Design the lower mount of a motorcycle shock absorber. Heights are from the mount bearing's centre, along the damper's axis.

- Bearing: GE12, race 22 mm outside and 7 mm wide, held both ways. Collars beside it, 20.5 mm across, tilt 2.5° and carry O-rings that seal in the bearing's bore.
- Lugs 22 mm apart.
- Rod: M14 x 1 above a plain pilot 12.5 mm across and 3.5 mm long, its end on a flat floor at 37 mm, with a lock nut at 56 mm. Pull up to 9.4 kN.
- A 4 mm needle comes down out of the rod to a cross screw at 26.5 mm: 7 mm spindle with M4 end, 1.05 mm travel each way plus 0.8 mm inward, sealed, captive, with four clicks a turn from a 2.5 mm ball.
- A spring seat with a 45.3 mm hole bears at 45 mm and must come off downward.
- A rubber buffer, 37 mm outside and 26 mm inside, stands at 47.5 mm.
- Total thrust 7 kN. Spray and salt.
- 10,000 a year.

Strength and low mass at this volume point to a forging in 6061, aged to T6, with 7° draft and machined seats.

A 45 mm flange lets the spring seat pass. A round groove at 45 mm takes a 2.5 mm wire ring for the seat to rest on. Above the flange a 22 mm hub fits inside the buffer and gives the rod 15.5 mm of thread, under 20 MPa of shear at 9.4 kN.

The neck is 16 mm thick. Where the 7 mm cross bore and its click flutes pass through, about 100 mm² remains without counting the side bosses: 95 MPa if the whole 9.4 kN pull reaches it. A 9 mm counterbore at the open end takes the O-ring outboard of the flutes, and a 2 mm cross hole takes a keeper pin. That hole goes right through, so the pin can be punched out.

Snap-ring grooves hold the bearing, and 30° mouths lead in the race and O-rings. The web beside the neck still has sharp roots, to be blended in the die.

CAD program (FreeCAD, mm):

```python
"""Lower eye."""

import FreeCAD as App
import Part
from FreeCAD import Vector
from math import copysign, radians, sqrt, tan

ROD_D = 14
DRAFT, BLEND = 7, 2  # forgings
LEAD = 0.5 / tan(radians(30))  # length of an O-ring's lead-in per mm of diameter
EYE_D, EYE_W, EYE_CROWN, EYE_RAW_W, NECK_D = 31, 17, 3, 23, 16
BEARING_D = 22
RACE_W = 7
BEARING_SEAT = BEARING_D - 0.03  # press fit, P7
EYE_MOUTH_D = BEARING_SEAT + 0.8  # leads the race and the dust rings in
SNAP_RING = (22.7, 19.2, 1)  # SB22 as fitted: outside, hole, thickness; one each side of the race
SNAP_GROOVE_W = SNAP_RING[2] + 0.1
FLANGE_D, FLANGE_Z, HUB_D, HUB_Z = 45, 47.5, 22, 56  # the flange's top and the hub
SEAT_Z, SEAT_WIRE = 45, 2.5  # wire ring DIN 7993 A45 in a round groove of the flange
BOSS_D, BOSS_X, ADJUSTER_Z, WEB_X, WEB_W = 13, 17, 26.5, 14.5, 12
EYE_STEM = [(NECK_D, 0), (NECK_D, SEAT_Z - 12), (23, SEAT_Z - 8, -4.1), (FLANGE_D - 4, SEAT_Z - 5.5), (FLANGE_D + 2, SEAT_Z - 2, 3.5), (FLANGE_D + 2, FLANGE_Z + 4)]
ROD_Z = 37
NEEDLE_WAY = 4.5
EYE_THREAD = (ROD_D, 1, ROD_Z + 1.5, HUB_Z)
SPINDLE_BORE = 7
CLICKS = 4
FLUTE_D = 2
FLUTE_R = 3.2
SCREW_TAP = (4, 0.7, 3.2, 13.2)
PIN_D, PIN_X, PIN_Z = 2, -9.7, ADJUSTER_Z + SPINDLE_BORE / 2  # its hole goes through, for a punch
COUNTERBORE, COUNTERBORE_Z, FLUTE_END = 9, -10.3, -3.3
SCREW_BORE = [(COUNTERBORE + 0.8, -BOSS_X), (COUNTERBORE, 0.8 * LEAD - BOSS_X), (COUNTERBORE, COUNTERBORE_Z), (SPINDLE_BORE, COUNTERBORE_Z), (SPINDLE_BORE, SCREW_TAP[2])]
HEAD_D = 49


def radius_arc(start, end, radius):
    """An arc in the XZ plane, bulging to the right of its way, or to the left if the radius is negative."""
    chord = end - start
    sag = abs(radius) - sqrt(radius**2 - (chord.Length / 2) ** 2)
    right = Vector(chord.z, 0, -chord.x).normalize()
    return Part.Arc(start, (start + end) * 0.5 + right * copysign(sag, radius), end)


def turned(profile):
    """The section between a profile and the Z axis, revolved."""
    first = start = Vector(0, 0, profile[0][1])
    section = []
    for d, z, *arc in profile:
        end = Vector(d / 2, 0, z)
        if arc:
            section.append(radius_arc(start, end, arc[0]))
        else:
            section.append(Part.LineSegment(start, end))
        start = end
    if profile[-1][0] > 0:
        end = Vector(0, 0, profile[-1][1])
        section.append(Part.LineSegment(start, end))
        start = end
    section.append(Part.LineSegment(start, first))
    wire = Part.Wire([curve.toShape() for curve in section])
    return Part.Face(wire).revolve(Vector(0, 0, 0), Vector(0, 0, 1), 360)


def drilled(d, z0, z1, flat=False):
    """The profile of a hole from z0 to z1, with the point of a 140 degree drill beyond."""
    return [(d, z0), (d, z1)] + ([] if flat else [(0, z1 + (1 if z1 > z0 else -1) * d / 2 * tan(radians(20)))])


def tapped(thread, deeper, down=True):
    """The profile of a blind tapped hole, with the core hole going on beyond the thread."""
    d, pitch, z0, z1 = thread
    mouth, end = (z1, z0) if down else (z0, z1)
    return [(d, mouth), (d, end), *drilled(core(thread), end, end + (-deeper if down else deeper))]


def core(thread):
    return thread[0] - thread[1]


def wedge(z0, z1):
    """Stock over a forging's end face: z0 at the rim, rising toward z1 at the parting."""
    ridge = z0 + (1 if z1 > z0 else -1) * HEAD_D / 2 * tan(radians(DRAFT))
    rim = HEAD_D / 2 + 1
    outline = [(-rim, z0), (0, ridge), (rim, z0), (rim, z1), (-rim, z1), (-rim, z0)]
    section = Part.makePolygon([Vector(-FLANGE_D, y, z) for y, z in outline])
    return Part.Face(section).extrude(Vector(2 * FLANGE_D, 0, 0))


def drafted(half_width, reach, z0, z1):
    """A block from z0 to z1 with a plan that is widest at the parting, y = 0."""
    narrow = half_width - reach * tan(radians(DRAFT))
    outline = [(half_width, 0), (narrow, reach), (-narrow, reach), (-half_width, 0), (-narrow, -reach), (narrow, -reach), (half_width, 0)]
    plan = Part.makePolygon([Vector(x, y, z0) for x, y in outline])
    return Part.Face(plan).extrude(Vector(0, 0, z1 - z0))


def forged_eye():
    side, rim = EYE_RAW_W / 2, EYE_D / 2 - EYE_CROWN
    crown = Part.Arc(Vector(-side, rim, 0), Vector(0, EYE_D / 2, 0), Vector(side, rim, 0)).toShape()
    rest = Part.makePolygon([Vector(side, rim, 0), Vector(side, 0, 0), Vector(-side, 0, 0), Vector(-side, rim, 0)])
    section = Part.Face(Part.Wire([crown, *rest.Edges]))
    return section.revolve(Vector(0, 0, 0), Vector(1, 0, 0), 360).common(drafted(side - 0.2, EYE_D, -EYE_D, EYE_D))


def finish_eye(body):
    """Faces both cheeks of an eye, bores and chamfers its bearing seat and grooves it for the snap rings."""
    side = [
        (RACE_W / 2, BEARING_SEAT / 2),
        (RACE_W / 2, SNAP_RING[0] / 2),
        (RACE_W / 2 + SNAP_GROOVE_W, SNAP_RING[0] / 2),
        (RACE_W / 2 + SNAP_GROOVE_W, BEARING_SEAT / 2),
        (EYE_W / 2 - (EYE_MOUTH_D - BEARING_SEAT) * LEAD, BEARING_SEAT / 2),
        (EYE_W / 2, EYE_MOUTH_D / 2),
        (EYE_W / 2, EYE_D / 2 + 0.5),
        (EYE_W * 1.5, EYE_D / 2 + 0.5),
        (EYE_W * 1.5, 0),
    ]
    outline = [(-x, r) for x, r in reversed(side)] + side
    section = Part.makePolygon([Vector(x, r, 0) for x, r in outline + outline[:1]])
    waste = Part.Face(section).revolve(Vector(0, 0, 0), Vector(1, 0, 0), 360)
    return body.cut(waste)


def lower_eye_forging():
    bosses = (
        Part.makeCylinder(BOSS_D / 2, 3 * BOSS_X, Vector(0, 0, -1.5 * BOSS_X))
        .rotated(Vector(0, 0, 0), Vector(0, 1, 0), 90)
        .translated(Vector(0, 0, ADJUSTER_Z))
        .common(drafted(BOSS_X + 1.5, BOSS_D, 0, HUB_Z))
    )
    forging = (
        turned(EYE_STEM)
        .cut(wedge(FLANGE_Z + 0.6, HUB_Z))
        .fuse(turned([(HUB_D + 18, FLANGE_Z), (HUB_D + 2, FLANGE_Z + 7, -8.5), (HUB_D + 2, 2 * HUB_Z)]))
        .cut(wedge(HUB_Z - 1, 3 * HUB_Z))
        .fuse(forged_eye())
        .fuse(bosses)
    )
    blended = [
        e
        for e in forging.Edges
        if isinstance(e.Curve, Part.BSplineCurve) and EYE_D / 2 - EYE_CROWN <= e.CenterOfMass.z <= SEAT_Z
    ]
    forging = forging.makeFillet(BLEND, blended)
    web = Part.makeBox(WEB_X, WEB_W, SEAT_Z - ADJUSTER_Z - 3, Vector(-WEB_X, -WEB_W / 2, ADJUSTER_Z))
    web = web.makeFillet(4.6, [e for e in web.Edges if e.BoundBox.ZLength > 1])
    return forging.fuse(web)


flute = Part.makeCylinder(FLUTE_D / 2, FLUTE_END - COUNTERBORE_Z, Vector(FLUTE_R, 0, COUNTERBORE_Z))
flutes = [flute.rotated(Vector(0, 0, 0), Vector(0, 0, 1), i * 360 / CLICKS) for i in range(CLICKS)]
adjuster = (
    turned([*SCREW_BORE, *tapped(SCREW_TAP, 1.2, down=False)])
    .multiFuse(flutes)
    .fuse(Part.makeCylinder(BOSS_D / 2 + 0.5, 3, Vector(0, 0, BOSS_X)))
    .fuse(Part.makeCylinder(BOSS_D / 2 + 0.5, 3, Vector(0, 0, -BOSS_X - 3)))
    .rotated(Vector(0, 0, 0), Vector(0, 1, 0), 90)
    .translated(Vector(0, 0, ADJUSTER_Z))
)

seat = Part.makeTorus(FLANGE_D / 2, SEAT_WIRE / 2, Vector(0, 0, SEAT_Z))
pin = Part.makeCylinder(PIN_D / 2, NECK_D, Vector(PIN_X, -NECK_D / 2, PIN_Z), Vector(0, 1, 0))

eye = (
    finish_eye(lower_eye_forging())
    .common(turned([(FLANGE_D, -EYE_D), (FLANGE_D, FLANGE_Z), (HUB_D, FLANGE_Z), (HUB_D, HUB_Z)]))
    .cut(seat)
    .cut(turned(tapped(EYE_THREAD, EYE_THREAD[2] - ROD_Z)[:-1]))
    .cut(turned(drilled(NEEDLE_WAY, ROD_Z, ADJUSTER_Z)))
    .cut(adjuster)
    .cut(pin)
)

result = eye.removeSplitter()
Part.show(result)
```
